Back of a gold toy scarab, 50 mm long and 30.6 mm wide at the seam. Origin at the nose on the seam, y to the tail, z up; sizes in mm.

- Belly pegs, 2 mm thick: (0, 13.9) with its tip at z 3.3; (±9.2, 26.2) and (0, 39.7) at z 2.9.
- Belly rim: flat at z 0, with a lip 0.35 high, 0.7 inside the outline. From y 9.4 to 19.2 the lip is absent; there a pointed tab on each side rises between the legs, to z 2.3 at y 13.5.
- Rubber tops, to be squeezed by 0.2: z 0.7 at the front peg and (±6.1, 15.9); z 0.3 at the other pegs and (±6.1, 33.9).
- Rubber legs, 1.45 thick, cross the rim at (±10.1, 11.7) and (±12.2, 16.3), z 0.2.
- Clear dome: flat rim on a plane through y 33, z 8.55, falling 14.5° tailward. Upright pins, 1.48 thick and 3.6 long, at (0, 19.95), (±9.6, 33.9) and (0, 46.2). Their roots flare at 45°, to 2.2 across at the rim on the front pin and 2 on the others.
- Solar module under it: 23 × 16.2 × 2.1, ends rounded to R7, glued.
- Motor with weight, 12 long and 5 across, wired to the module; fitted after this part, at y 23.5 to 35.5.
- Falls from 850 mm; 200,000 a year; slides in the tool are unwelcome.

The motor must pass through a closed back, and the solar module can cover the way in. The module's seat, 23.6 × 16.5 mm and 1.45 mm deep, therefore has a 9 × 14 mm hatch in its 0.9 mm floor. Ledges up to 3.75 mm wide at the sides and about 8 mm behind the hatch remain for the glue.

ABS, injection moulded with a 1.1 mm wall and parted flat at the seam, takes press fits and gold lacquer. The belly's pegs enter hexagons 1.92 mm across flats: the flats grip, and the corners take the displaced plastic. The ends of these bosses and four slim posts squeeze the rubber.

The side pins of the dome pass close to the seat, with only 0.5 mm of wall between. There each hole is round, 1.65 mm, and free. It grips lower down, in a 1.4 mm hexagon inside its own boss.

The scarab's grooves meet the skin at 50°, and the upper flank of each eye hollow is drafted 3°, so the tool opens straight without slides.

CAD program (build123d, mm):

```python
"""Shell."""

import math
from bisect import bisect
from functools import cache
from build123d import *

STANCE = 5.5  # the seam rises toward the tail, degrees
LENGTH = 50
ROWS = [
    (0, 0, 0, 0.75, 0),
    (0.5, 2.5, 1.6, 0.75, 1.1),
    (2, 4.3, 3.6, 0.76, 2.1),
    (5.5, 6.8, 6.9, 0.8, 3.2),
    (10, 9.3, 9.5, 0.87, 4),
    (15, 11.7, 11.4, 0.92, 4.7),
    (21, 13.9, 12.7, 0.86, 5.8),
    (28, 15.2, 12.9, 0.68, 7.2),
    (35, 15, 11.8, 0.5, 7.8),
    (41, 13.4, 9.7, 0.37, 6.9),
    (46, 10.1, 6.4, 0.29, 4.7),
    (49, 5.3, 3.1, 0.24, 2.3),
    (LENGTH, 0, 0, 0.22, 0),
]
BACK_LEAN, BELLY_LEAN = 3.5, 12  # the walls lean in from the seam, degrees
BACK_SHOULDER, BELLY_SHOULDER = 0.6, 0.5  # how far up a section keeps its lean
BELLY_FULLNESS = 0.53  # the underside
WALL = 1.1
DRAFT = 0.6  # on pegs, sockets and ribs, degrees
LEAD_IN, ROOT_R = 0.3, 0.25
GRIP = 0.08  # every pressed peg and pin is so much thicker than its hexagon socket is across flats
TIP_ROOM = 0.3  # beyond each of their tips
LAP_INSET, LAP_HEIGHT, LAP_PLAY = 0.55, 0.35, 0.15
GROOVE_WIDTH = 0.5
GROOVE_FLANK = 50  # the flanks meet the skin at this angle, so that they leave the tool
HEAD_LINE = (5.8, 6, 6.1)
THORAX_LINE = (13.5, 13.6, 14, 14.7, 16.3, 17.4)
HEAD_START = 0.03
THORAX_START = 0.04
SHIELD_LINE = [(3.15, 16.8), (3.1, 18.1), (2.75, 19.5), (2, 21.1), (0, 22.2)]  # x, y; it runs on over the dome
SHIELD_WIDTH, SHIELD_END = 0.45, 20  # under the dome it runs out on the land
EYE_X, EYE_Y, EYE_WIDTH, EYE_HEIGHT = 4.35, 4.45, 1.7, 3
EYE_GROOVE, EYE_DEPTH, EYE_RISE = 0.1, 0.28, 0.08  # the floor round the lens; floor and crown from the skin at the eye's middle
EYE_DRAFT = 3
CUSP = [(9.4, 0), (12.2, 1.2), (13.5, 2.5), (16, 1.2), (19.2, 0)]  # y, z
LAND_Y, LAND_Z, LAND_TILT = 33, 8.55, 14.5
SEAT_LENGTH, SEAT_WIDTH, SEAT_R = 23.6, 16.5, 7.2  # under its lead-in
SEAT_DEPTH, SEAT_FLOOR = 1.45, 0.9
HATCH_WIDTH, HATCH_FROM, HATCH_TO, HATCH_R = 9, 22.5, 36.5, 2  # in the seat's floor: the wired motor and a gripper pass through it
DOME_PINS = [(0, 19.95, 2.4), (9.6, 33.9, 2.2), (-9.6, 33.9, 2.2), (0, 46.2, 2.2)]  # x, y, diameter of the socket's countersunk mouth
PIN_SOCKET, PIN_DEPTH, PIN_BOSS_D = 1.4, 3.6, 3.4  # across the socket's flats, the pin's depth in it, the boss round it
PIN_GUIDE_D = 1.65
FORE_Z = 0.2
FORE_LEG = [(11, -6.9, 0.45), (12.2, -3.4, 0.75), (12.9, 0.2, 1.05), (13, 3.2, 1.2), (12.6, 6.5, 1.35), (11.5, 9.6, 1.4),
            (10.1, 11.7, 1.45), (8.9, 13, 1.45), (8.6, 14.2, 1.45), (9.4, 15.3, 1.45), (10.8, 15.8, 1.45), (12.4, 16.4, 1.45),
            (14.4, 18.2, 1.45), (16.2, 22, 1.45), (17.6, 26.6, 1.3), (18.2, 31, 1.05), (18.3, 37.5, 0.7)]
NOTCH_PLAY = 0.05  # round each leg where it passes the wall
FEET, FOOT_X, FOOT_PITCH, FIRST_FOOT_Y = 5, 6.1, 6, 12
FOOT_BEND_R = 13
FOOT_LEAN = 36
WEB, SQUEEZE = 1, 0.2
COLLAR = 0.6
PEG_D = 2
PEG_REACH = 2.8
SOCKET_D = 3.8
FRONT_PEG, SIDE_PEG, REAR_PEG = (0, 13.9), (9.2, 26.2), (0, 39.7)
SOCKET_TOPS = (9.4, 7.1, 4)  # front, side and rear sockets are cored up to here
RIB = 0.8
PRESSER_D = 1.6
LAND = Plane((0, LAND_Y, LAND_Z), x_dir=(1, 0, 0), z_dir=Vector(0, 0, 1).rotate(Axis.X, -LAND_TILT))
CARRIER_Z = FORE_Z - WEB
CARRIER_TOP = CARRIER_Z + WEB / 2
BRIDGE_TOP = FORE_Z + WEB / 2
COLLAR_TOP = CARRIER_TOP + COLLAR
FOOT_YS = [FIRST_FOOT_Y + k * FOOT_PITCH for k in range(FEET)]
FOOT_ARC = FOOT_LEAN - STANCE
FOOT_SWEEP = FOOT_BEND_R * (1 - math.cos(math.radians(FOOT_ARC)))
REST_YS = [y + (FOOT_PITCH + FOOT_SWEEP) / 2 for y in FOOT_YS[:-1]]
PEGS = [(*FRONT_PEG, BRIDGE_TOP - SQUEEZE, SOCKET_TOPS[0]),  # x, y, mouth and top of its socket
        *[(side * SIDE_PEG[0], SIDE_PEG[1], COLLAR_TOP - SQUEEZE, SOCKET_TOPS[1]) for side in (1, -1)],
        (*REAR_PEG, COLLAR_TOP - SQUEEZE, SOCKET_TOPS[2])]
PRESSERS = [(REST_YS[0], BRIDGE_TOP - SQUEEZE), (REST_YS[-1], COLLAR_TOP - SQUEEZE)]  # y, tip: each stands over a rib of the belly, with the rubber between
PIN_BOSS_DEPTH = PIN_DEPTH + TIP_ROOM + SEAT_FLOOR
BEYOND = 20  # further than any wall: tools run out to here
BELOW = (Align.CENTER, Align.CENTER, Align.MAX)
ABOVE = (Align.CENTER, Align.CENTER, Align.MIN)


def faired(knots, values):
    """A batten through the values: gives the value at any place between the knots."""
    steps = [b - a for a, b in zip(knots, knots[1:])]
    slopes = [(b - a) / step for a, b, step in zip(values, values[1:], steps)]
    bends = [0] * len(knots)
    for _ in range(40):
        for i in range(1, len(knots) - 1):
            bends[i] = (3 * (slopes[i] - slopes[i - 1]) - (steps[i - 1] * bends[i - 1] + steps[i] * bends[i + 1]) / 2) / (steps[i - 1] + steps[i])

    def value(place):
        i = min(max(bisect(knots, place) - 1, 0), len(steps) - 1)
        run = place - knots[i]
        return values[i] + run * (slopes[i] - (steps[i] - run) * (bends[i] * (2 - run / steps[i]) + bends[i + 1] * (1 + run / steps[i])) / 6)

    return value


def guide(column):
    """One column of the rows as a function of y, round at the nose and at the tail."""
    turn = lambda y: math.acos(min(max(1 - 2 * y / LENGTH, -1), 1))
    batten = faired([turn(row[0]) for row in ROWS], [row[column] for row in ROWS])
    return lambda y: batten(turn(y))


HALF_WIDTH, BACK_HEIGHT, BACK_FULLNESS, BELLY_DEPTH = (guide(column) for column in (1, 2, 3, 4))


def inset(line, y, wall):
    """A guide line moved inward by a wall."""
    return min(line(y + wall * math.sin(math.radians(a))) - wall * math.cos(math.radians(a)) for a in range(-90, 91))


def stations(wall, count=33):
    """Places along the body, closer together toward its round ends."""
    return [LENGTH / 2 - (LENGTH / 2 - wall) * math.cos(math.radians(3 + 174 * k / (count - 1))) for k in range(count)]


def arch(y, side, wall=0):
    """The section of the back (side 1) or the belly (side -1) at y, from seam to seam."""
    line, fullness, shoulder, lean = (BACK_HEIGHT, BACK_FULLNESS(y), BACK_SHOULDER, BACK_LEAN) if side > 0 else (BELLY_DEPTH, BELLY_FULLNESS, BELLY_SHOULDER, BELLY_LEAN)
    half, high = inset(HALF_WIDTH, y, wall), inset(line, y, wall)
    poles = [(half, 0), (half - shoulder * high * math.tan(math.radians(lean)), shoulder * high), (fullness * half, (1.6 - shoulder / 2) * high)]
    return Edge.make_bezier(*[(x, y, side * z) for x, z in poles + [(-x, z) for x, z in poles[::-1]]])


@cache
def form(side, wall=0):
    """The solid back or belly. With a wall: the room inside it, which runs on past the seam."""
    sections = []
    for y in stations(wall):
        bow = arch(y, side, wall)
        past = Vector(0, 0, -side * BEYOND / 4)
        corners = [bow @ 1, bow @ 1 + past, bow @ 0 + past, bow @ 0] if wall else [bow @ 1, bow @ 0]
        sections.append(Face(Wire([bow, *[Edge.make_line(a, b) for a, b in zip(corners, corners[1:])]])))
    with BuildPart() as body:
        loft(sections)
    return body.part


def seam_outline(wall):
    """The outline at the seam, moved inward by a wall."""
    flank = [(inset(HALF_WIDTH, y, wall), y) for y in stations(wall, 25)[1:-1]]
    with BuildSketch() as outline:
        with BuildLine():
            Spline((0, wall), *flank, (0, LENGTH - wall), *[(-x, y) for x, y in flank[::-1]], periodic=True)
        make_face()
    return outline.sketch


def on_back(x, y):
    """The point of the back over x, y."""
    bow, low, high = arch(y, 1), 0, 1
    for _ in range(20):
        middle = (low + high) / 2
        low, high = (middle, high) if (bow @ middle).X > x else (low, middle)
    return bow @ middle


def outward(point, side=1):
    """The direction square to the skin of the back or the belly."""
    return form(side).faces().filter_by(GeomType.PLANE, reverse=True).sort_by(SortBy.AREA)[-1].normal_at(point)


def groove(points, width, side=1):
    """The round cutter of a groove through points of the back or the belly; its middle rides above the skin."""
    radius = width / 2 / math.sin(math.radians(GROOVE_FLANK))
    path = Edge.make_spline([p + outward(p, side) * radius * math.cos(math.radians(GROOVE_FLANK)) for p in points])
    with BuildPart() as cutter:
        with BuildSketch(Plane(path @ 0, x_dir=(path % 0).cross(outward(points[0], side)).cross(path % 0), z_dir=path % 0)):
            Circle(radius)
        sweep(path=path)
    return cutter.part


def across(line, start, side=1):
    """Points of a groove that crosses the back or the belly; start: how far from the seam it begins, as a share of the arch."""
    ys = line + line[-2::-1]
    batten = faired([k / (len(ys) - 1) for k in range(len(ys))], ys)
    shares = [start + (1 - 2 * start) * k / 24 for k in range(25)]
    return [Vector(arch(batten(share), side).geom_adaptor().Value(share)) for share in shares]


def shield_points(count):
    """The arch behind the thorax, which the shell begins and the dome carries on."""
    plan = Edge.make_spline([(x, y, 0) for x, y in SHIELD_LINE + [(-x, y) for x, y in SHIELD_LINE[-2::-1]]])
    return [on_back(p.X, p.Y) for p in plan.positions([k / count for k in range(count + 1)])]


def shield_stub():
    """The left end of that arch on the shell, from the thorax groove onto the land."""
    return groove([Vector(p.X, p.Y, min(p.Z, land_z(p.Y))) for p in shield_points(22) if p.X > 0 and p.Y < SHIELD_END], SHIELD_WIDTH)


def eye_floor():
    """The floor of the left eye's hollow: x level, y up the skin."""
    centre = on_back(EYE_X, EYE_Y)
    normal = outward(centre)
    return Plane(centre, x_dir=Vector(0, 0, 1).cross(normal), z_dir=normal).offset(-EYE_DEPTH)


def eye_hollow():
    """It opens upward: the lower flank stands square to the skin, and the upper one leans back past the pull."""
    floor = eye_floor()
    spread = WALL / 2 * math.tan(math.radians(floor.z_dir.get_angle(Vector(0, 0, 1)) + EYE_DRAFT))
    with BuildPart() as hollow:
        with BuildSketch(floor):
            Ellipse(EYE_WIDTH / 2 + EYE_GROOVE, EYE_HEIGHT / 2 + EYE_GROOVE)
        with BuildSketch(floor.offset(WALL / 2)):
            with Locations((0, spread / 2)):
                Ellipse(EYE_WIDTH / 2 + EYE_GROOVE + spread / 3, EYE_HEIGHT / 2 + EYE_GROOVE + spread / 2)
        loft()
    return hollow.part


def eye_lens():
    """An arc along the eye, swung about an axis under the floor."""
    floor, crown = eye_floor(), EYE_DEPTH + EYE_RISE
    sunk = ((EYE_WIDTH / 2) ** 2 - crown ** 2) / (2 * crown)
    with BuildPart() as lens:
        with BuildSketch(Plane(floor.origin, x_dir=floor.y_dir, z_dir=floor.x_dir)):
            with BuildLine():
                ThreePointArc((-EYE_HEIGHT / 2, 0), (0, crown), (EYE_HEIGHT / 2, 0))
                Polyline((EYE_HEIGHT / 2, 0), (EYE_HEIGHT / 2, -sunk), (-EYE_HEIGHT / 2, -sunk), (-EYE_HEIGHT / 2, 0))
            make_face()
        revolve(axis=Axis(floor.offset(-sunk).origin, floor.y_dir))
        split(bisect_by=floor, keep=Keep.TOP)
    return lens.part


def both_sides(part):
    return [part, part.mirror(Plane.YZ)]


def rod(rows, height, play=0, first=0, last=-1, tips=()):
    """A round, tapering leg through its rows, or its stretch from row first to row last. height: z at a given y; tips: the ends that are rounded."""
    runs = [0]
    for a, b in zip(rows, rows[1:]):
        runs.append(runs[-1] + math.dist(a[:2], b[:2]))
    x, y, d = (faired(runs, [row[k] for row in rows]) for k in range(3))
    z = faired(runs, [height(row[1]) for row in rows])
    centre = lambda run: Vector(x(run), y(run), z(run))
    count = round((runs[last] - runs[first]) / 0.9)
    rings = []
    for k in range(count + 1):
        run = runs[first] + (runs[last] - runs[first]) * k / count
        ahead = (centre(run + 0.01) - centre(run - 0.01)).normalized()
        rings.append((Plane(centre(run), x_dir=ahead.cross(Vector(0, 0, 1)).cross(ahead), z_dir=ahead), d(run) / 2 + play))
    with BuildPart() as leg:
        loft([Face(Wire.make_circle(radius, plane)) for plane, radius in rings])
        for end in tips:
            plane, radius = rings[end]
            add(Solid.make_sphere(radius, plane, *((0, 90) if end else (-90, 0))))
    return leg.part


@cache
def fore_notches():
    """The way of the front and middle legs through the wall."""
    return both_sides(rod(FORE_LEG, lambda y: FORE_Z, NOTCH_PLAY, 4, 13))


def cusp(drop=0):
    """The pointed opening in both flanks, as a prism across the body."""
    points = [(y, z - drop) for y, z in CUSP]
    with BuildPart() as prism:
        with BuildSketch(Plane.YZ):
            with BuildLine():
                ThreePointArc(*points[:3])
                ThreePointArc(*points[2:])
                Polyline(points[-1], (points[-1][0] + WALL, -WALL), (points[0][0] - WALL, -WALL), points[0])
            make_face()
        extrude(amount=BEYOND, both=True)
    return prism.part


def land_z(y):
    return LAND_Z - (y - LAND_Y) * math.tan(math.radians(LAND_TILT))


def post(x, y, z, d, length, lead_in=0, straight=0):
    """A drafted post that is d across at its free end z; length runs from there toward its root, up or down. straight: the stretch that grips, without draft."""
    way = math.copysign(1, length)
    root = d / 2 + (abs(length) - straight) * math.tan(math.radians(DRAFT))
    tip = [(d / 2 - lead_in, z), *[(d / 2, z + way * run) for run in (lead_in, straight) if run]]
    with BuildPart() as pin:
        with BuildSketch(Plane.XZ):
            with BuildLine():
                Polyline((0, z), *tip, (root, z + length), (0, z + length), close=True)
            make_face()
        revolve(axis=Axis.Z)
    return pin.part.moved(Location((x, y, 0)))


def hex_socket(x, y, z, flats, length):
    """From z upward. A round peg bites into the six flats, and the corners take what it pushes aside, so the boss doesn't split."""
    with BuildPart() as socket:
        with BuildSketch(Plane.XY.offset(z)):
            with Locations((x, y)):
                RegularPolygon(flats / 2, 6, major_radius=False, rotation=30)
        extrude(amount=length)
    return socket.part


def on_land(x, y):
    return Plane((x, y, land_z(y)), x_dir=LAND.x_dir, z_dir=LAND.z_dir)


def countersink(x, y, d):
    """A right-angled cone that is d across on the land."""
    with BuildPart() as cone:
        with Locations(on_land(x, y)):
            Cone(d / 6, d / 2, d / 3, align=BELOW)
    return cone.part


@cache
def shell_skin():
    """The outside of the shell: the back with its land, seat, grooves and eyes, and the four blind sockets of the dome's pins."""
    grooves = [groove(across(HEAD_LINE, HEAD_START), GROOVE_WIDTH), groove(across(THORAX_LINE, THORAX_START), GROOVE_WIDTH), *both_sides(shield_stub()), *both_sides(eye_hollow())]
    lenses = both_sides(eye_lens())
    with BuildPart() as skin:
        add(form(1))
        split(bisect_by=LAND, keep=Keep.BOTTOM)
        with BuildSketch(LAND):
            RectangleRounded(SEAT_WIDTH, SEAT_LENGTH, SEAT_R)
        extrude(amount=SEAT_DEPTH / math.cos(math.radians(LAND_TILT)), dir=(0, 0, -1), mode=Mode.SUBTRACT)
        chamfer(skin.faces().filter_by(LAND).sort_by(Axis(LAND.origin, LAND.z_dir))[-1].inner_wires()[0].edges(), LEAD_IN)
        for cutter in grooves:
            add(cutter, mode=Mode.SUBTRACT)
        add(lenses)
        for x, y, d in DOME_PINS:
            add(countersink(x, y, d), mode=Mode.SUBTRACT)
            add(post(x, y, land_z(y) - SEAT_DEPTH - LEAD_IN / 2, PIN_GUIDE_D, BEYOND, LEAD_IN), mode=Mode.SUBTRACT)
            add(hex_socket(x, y, land_z(y) - PIN_DEPTH - TIP_ROOM, PIN_SOCKET, PIN_DEPTH), mode=Mode.SUBTRACT)
    return skin.part


@cache
def shell_room():
    """The inside of the shell: its hollow round four sockets, four pressers and the pins' bosses, the lap, the leg openings and the hatch."""
    ceiling = LAND.offset(-SEAT_DEPTH - SEAT_FLOOR)
    taper = 2 * math.tan(math.radians(DRAFT))
    flats = PEG_D - GRIP
    with BuildPart() as room:
        add(form(1, WALL))
        split(bisect_by=ceiling, keep=Keep.BOTTOM)
        extrude(seam_outline(LAP_INSET), amount=LAP_HEIGHT + LAP_PLAY, both=True)
        add(cusp())
        add(fore_notches())
        for x, y, mouth, _ in PEGS:
            add(post(x, y, mouth, SOCKET_D, BEYOND), mode=Mode.SUBTRACT)
        for y, tip in PRESSERS:
            add(both_sides(post(FOOT_X, y, tip, PRESSER_D, BEYOND)), mode=Mode.SUBTRACT)
        for flank in room.faces().filter_by(GeomType.CONE):
            fillet([edge for edge in flank.edges() if min((edge @ 0).Z, (edge @ 1).Z) > CUSP[2][1]], ROOT_R)
        for x, y, _ in DOME_PINS:
            add(post(x, y, land_z(y) - PIN_BOSS_DEPTH, PIN_BOSS_D, BEYOND), mode=Mode.SUBTRACT)
        for (x, y, _), turn in zip(DOME_PINS[1:], (0, 180, 90)):  # a rib ties each boss at the sides and the tail to the wall
            with BuildSketch(Plane.XY.offset(land_z(y) - PIN_BOSS_DEPTH + LEAD_IN)):
                with Locations((x, y)):
                    Rectangle(2 * PIN_BOSS_D, RIB, rotation=turn, align=(Align.MIN, Align.CENTER))
            extrude(amount=PIN_BOSS_DEPTH, taper=-DRAFT, mode=Mode.SUBTRACT)
        for x, y, mouth, top in PEGS:  # the sockets, each with a lead-in, and cored out above the peg
            add(hex_socket(x, y, mouth, flats, PEG_REACH + TIP_ROOM))
            add(post(x, y, top, flats - GRIP - (top - mouth) * taper, mouth - top))
            with Locations((x, y, mouth)):
                Cone(PEG_D / 2 + LEAD_IN, PEG_D / 2 - LEAD_IN, 2 * LEAD_IN, align=ABOVE)
        with BuildSketch():
            with Locations((0, (HATCH_FROM + HATCH_TO) / 2)):
                RectangleRounded(HATCH_WIDTH, HATCH_TO - HATCH_FROM, HATCH_R)
        extrude(amount=BEYOND)
    return room.part


@cache
def make_shell():
    with BuildPart() as shell:
        add(shell_skin())
        add(shell_room(), mode=Mode.SUBTRACT)
    return shell.part


result = make_shell()
```
